The cap closes the outer end of a track wheel's hub, keeps its grease in and mud out, and stops the bearings' outer rings from creeping outward. Depths and heights are from the hub's end face.

- Hub: 80 mm outside, with a 52 mm bearing bore. The outer ring lies 2 mm below the face.
- Three threaded M6 holes, 15 mm deep, on a 66 mm circle.
- The axle stands out of the bore by 11 mm at most. Its head or nut is 32 mm across and turns relative to the cap.
- Grease has to be pumped in from outside without taking the cap off.
- The track's side force goes into the hub; the cap takes knocks from stones.
- The track's edge is 69 mm outboard of the face.
- 2,000 a year.

At 2,000 a year a die pays for itself, and a die-cast A380 cap needs only its holes machined.

A 79 mm flange, 4 mm thick, covers the hub's face just inside its edge. Three 6.6 mm holes take the M6 screws. Flange sealant closes the joint with the hub, so the flange's face can stay as cast. A rim of 51.6 mm enters the bearing bore by 1.7 mm. It centres the cap and stops 0.3 mm short of the outer ring, so the flange still seats on the hub.

The dome is 44 mm across and 21 mm high. Inside, its 37 mm mouth clears the 32 mm axle head, and the roof stays 5.5 mm above the axle's end. The walls are 3.7 to 3.8 mm thick and lean some 3° inside and out, so that the part leaves the die.

The roof is thicker, 4.5 mm, to hold an M6 thread in its middle for a grease nipple.

CAD program (FreeCAD, mm):

```python
"""Hub cap."""

import math

import FreeCAD as App
import Part
from FreeCAD import Vector

B7205 = (25, 52, 15)
CAP_D, CAP_T, CAP_DOME, CAP_H, CAP_WALL, CAP_SPIGOT = 79, 4, 44, 21, 3.5, 1.7
CAP_PCD = 66
CAP_SCREWS = 3


def half_section(*points, rounds=()):
    """Half of a round piece as (radius, height); rounds lists (corner's index, fillet radius)."""
    corners = [Vector(r, 0, h) for r, h in points]
    radii = dict(rounds)
    edges = []
    last = corners[0]
    for k in range(1, len(corners)):
        corner = corners[k]
        if k in radii:
            radius = radii[k]
            back = (corners[k - 1] - corner).normalize()
            ahead = (corners[(k + 1) % len(corners)] - corner).normalize()
            half = back.getAngle(ahead) / 2
            setback = radius / math.tan(half)
            start, end = corner + back * setback, corner + ahead * setback
            middle = corner + (back + ahead).normalize() * (radius / math.sin(half) - radius)
            edges.append(Part.LineSegment(last, start).toShape())
            edges.append(Part.Arc(start, middle, end).toShape())
            last = end
        else:
            edges.append(Part.LineSegment(last, corner).toShape())
            last = corner
    edges.append(Part.LineSegment(last, corners[0]).toShape())
    return Part.Face(Part.Wire(edges))


def cap_section():
    dome, room, spigot, roof = CAP_DOME / 2, CAP_DOME / 2 - CAP_WALL, B7205[1] / 2 - 0.2, CAP_H - 4.5
    return half_section((0, CAP_H), (dome - 0.8, CAP_H), (dome, CAP_T), (CAP_D / 2, CAP_T), (CAP_D / 2, 0), (spigot, 0), (spigot - 0.1, -CAP_SPIGOT), (spigot - 3, -CAP_SPIGOT),
                        (spigot - 3.2, 0), (room, 0), (room - 0.9, roof), (0, roof), rounds=[(1, 5), (2, 2), (3, 1), (9, 1.5), (10, 2)])


def hole(radius, x, y):
    return Part.makeCylinder(radius, CAP_H + CAP_SPIGOT + 2, Vector(x, y, -CAP_SPIGOT - 1))


cap = cap_section().revolve(Vector(0, 0, 0), Vector(0, 0, 1), 360)
for k in range(CAP_SCREWS):
    angle = 2 * math.pi * k / CAP_SCREWS
    cap = cap.cut(hole(3.3, CAP_PCD / 2 * math.cos(angle), CAP_PCD / 2 * math.sin(angle)))
cap = cap.cut(hole(3, 0, 0))  # M6 for the grease nipple

result = cap
Part.show(result)
```
